Two equal plates of a racing quadcopter lie 10 mm apart, and this piece closes the gap round the electronics between them. The plates are 183.4 mm long, 51 mm wide at the waist and 71 mm over four lobes. Measured from their centre on the lower plate, four arms, 3 mm thick and 25 mm wide, leave at 70 degrees to the long axis. Each has four M3 bolts on 10 x 12.3 mm about X ±49.7, Y ±21.5. Metal sleeves, 4.5 mm across and 7 mm long, stand on the arms and take the bolts' squeeze; this piece must hold them when an arm is out. A broken arm has to slide out endways. A wire bundle 7 x 4.1 mm runs out on top of each arm, and battery leads, 7.6 x 4.1 mm, leave on the right at X 0, 6 mm up. A cable tie round them, 9.4 mm wide without its head, sits just inside this piece, which must stop it, so that a pull on the leads does not reach their solder joints. Air inside may reach 65 °C. Yearly need: 300, with no money for moulds.

The sleeves carry the clamp, so this piece only encloses, locates and stops the leads' tie. Plastic will do for the first two; for the tie this wall is too soft, as the sum at the battery gate shows. With no mould to pay for, I print it in PETG, upside down, so that the arm pockets open upward. PETG softens near 70 °C, which leaves little margin.

A 2.1 mm wall follows the plates' outline, 0.2 mm inside it. Over each arm, two ribs 6 mm wide join 6.8 mm bosses, bored 4.7 mm for the sleeves and some glue.

The arm pockets are 3.25 mm high with 0.25 mm of play at the sides. From the root's widest point outward the mouth stays parallel at 25.5 mm, so an arm slides straight out. Wire gates are 6.3 mm wide and pinch the 7 mm bundle so that it stays put. They leave a bridge only 2.6 mm high above, the place to watch when the plates twist. The battery gate is 8.4 mm wide and open at the top, so the leads are laid into it once the ring is down. It must stay narrower than the tie. Below it only a sill 2.8 mm high joins the wall, and a pull on the leads bends the wall outward there. Even uncut, and held fast at the ribs some 80 mm apart, the wall would give 10 x 80³ / (192 x 2,000 x 7.7) = 1.7 mm at 10 N; the gate makes it more. The leads run almost straight over the 8 mm from their solder joints to the tie and have no such slack, so the joints take the pull: this need is missed. The leads must be about 50 mm longer and also be tied outside, to the top end of the nearest standoff above the upper plate, with a slack bend between there and the gate. Then tug the leads on the first print and see that their solder joints stay unloaded.

The part in build123d (millimetres):

```python
"""Belly spacer. A wall that follows the lower plates, with a saddle over each arm. The arm slides out of it once its four bolts are drawn."""

from build123d import *

ARM_T = 3
BELLY_H = 10
ARM_ROOT = (49.7, 21.5)
ARM_ANGLE = 70
BOLT_ALONG, BOLT_ACROSS = 10, 12.3
WINDOW_R = 1.5
LOWER_QUARTER = [(92, 0, 20), (88, 23.5, 4), (66.7, 25.7, 10), (42.5, 36, 3), (28.4, 25.5, 3)]
ARM_HALF = [(-15, 0, 8), (-12.5, 7, 8), (-3, 12.5, 3), (68.5, 8, 2), (74, 12.7, 6), (90, 12.5, 10), (97, 6.5, 6), (99, 0, 8)]
BELLY_WALL, BELLY_INSET, RIB_W, RIB_L, ARM_PLAY = 2.1, 0.2, 6, 26, 0.25
BOLT_SLEEVE_D, BOLT_SLEEVE_PLAY, BOSS_D = 4.5, 0.2, 6.8  # metal sleeves carry the arm bolts' squeeze, and the print none of it
WIRE_GATE_H, LEAD_GATE_W, LEAD_GATE_H, WALL_END_Y = 4.4, 8.4, 7.2, 33.4
ROTORS = [("front left", 1, 1, -1, 125), ("front right", 1, -1, 1, 45), ("rear right", -1, -1, -1, 90), ("rear left", -1, 1, 1, 172)]
BOARD = 36
SLEEVE_R = 1.6
MIN_Z = (Align.CENTER, Align.CENTER, Align.MIN)


def four(x, y):
    """A place and its mirror images."""
    return sorted({(sx * x, sy * y) for sx in (1, -1) for sy in (1, -1)}, reverse=True)


def both_sides(half):
    """Corners of an outline that is symmetric about X."""
    return half + [(x, -y, r) for x, y, r in reversed(half) if y]


def both_ends(quarter):
    """Corners of an outline that is symmetric about X and Y."""
    return both_sides(quarter + [(-x, y, r) for x, y, r in reversed(quarter) if x])


def outline(corners):
    """A polygon with a radius at each corner."""
    with BuildSketch() as sketch:
        Polygon(*[c[:2] for c in corners], align=None)
        for x, y, r in corners:
            if r:
                fillet(sketch.vertices().sort_by_distance((x, y, 0))[0], r)
    return sketch.sketch


def arm_place(sx, sy, z=0):
    return Location((sx * ARM_ROOT[0], sy * ARM_ROOT[1], z), sy * (90 - sx * (90 - ARM_ANGLE)))


def at(place, x, y, z=0):
    """A point of a placed piece, in the frame that the piece is placed in."""
    return tuple(round(v, 3) for v in (place * Location((x, y, z))).position)


ARMS = [arm_place(sx, sy) for _, sx, sy, _, _ in ROTORS]
ROOT_HOLES = four(BOLT_ALONG / 2, BOLT_ACROSS / 2)
ARM_BOLTS = [at(arm, *hole)[:2] for arm in ARMS for hole in ROOT_HOLES]

root_x, root_y, _ = max(ARM_HALF[:3], key=lambda corner: corner[1])
with BuildSketch() as skin:
    offset(outline(both_ends(LOWER_QUARTER)), -BELLY_INSET)
with BuildPart() as belly:
    with BuildSketch():
        add(skin.sketch)
        offset(amount=-BELLY_WALL, mode=Mode.SUBTRACT)
        with Locations(*ARMS), Locations(*[((RIB_L - RIB_W - BOLT_ALONG) / 2, s * BOLT_ACROSS / 2) for s in (1, -1)]):
            SlotOverall(RIB_L, RIB_W)  # ribs that hold the bolts' sleeves
        add(skin.sketch, mode=Mode.INTERSECT)
    extrude(amount=BELLY_H, dir=(0, 0, 1))
    with BuildSketch(*[Plane(arm * Plane.YZ.location) for arm in ARMS]):
        RectangleRounded(BOLT_ACROSS - RIB_W, 2 * (ARM_T + WIRE_GATE_H), SLEEVE_R)  # way out for the motor wires
    extrude(amount=RIB_L, mode=Mode.SUBTRACT)
    with Locations(*ARM_BOLTS):
        Cylinder(BOSS_D / 2, BELLY_H, align=MIN_Z)
    with BuildSketch():
        with Locations(*ARMS):
            add(offset(outline(both_sides(ARM_HALF)), ARM_PLAY, mode=Mode.PRIVATE))
            with Locations((root_x, 0)):
                Rectangle(RIB_L, 2 * (root_y + ARM_PLAY), align=(Align.MIN, Align.CENTER))  # the mouth is as wide as the arm's root
        with Locations((0, WALL_END_Y)), Locations((0, 0), (0, -2 * WALL_END_Y - RIB_W)):
            Rectangle(2 * LOWER_QUARTER[0][0], RIB_W, align=(Align.CENTER, Align.MIN))  # blunts the wall where it meets an arm
    extrude(amount=ARM_T + ARM_PLAY, dir=(0, 0, 1), mode=Mode.SUBTRACT)
    with BuildSketch(Plane.XZ):
        with Locations((0, BELLY_H)):
            RectangleRounded(LEAD_GATE_W, 2 * LEAD_GATE_H, WINDOW_R)  # way out for the battery lead
    extrude(amount=BOARD, mode=Mode.SUBTRACT)
    with Locations(*ARM_BOLTS):
        Cylinder((BOLT_SLEEVE_D + BOLT_SLEEVE_PLAY) / 2, BELLY_H, align=MIN_Z, mode=Mode.SUBTRACT)

result = belly.part
```
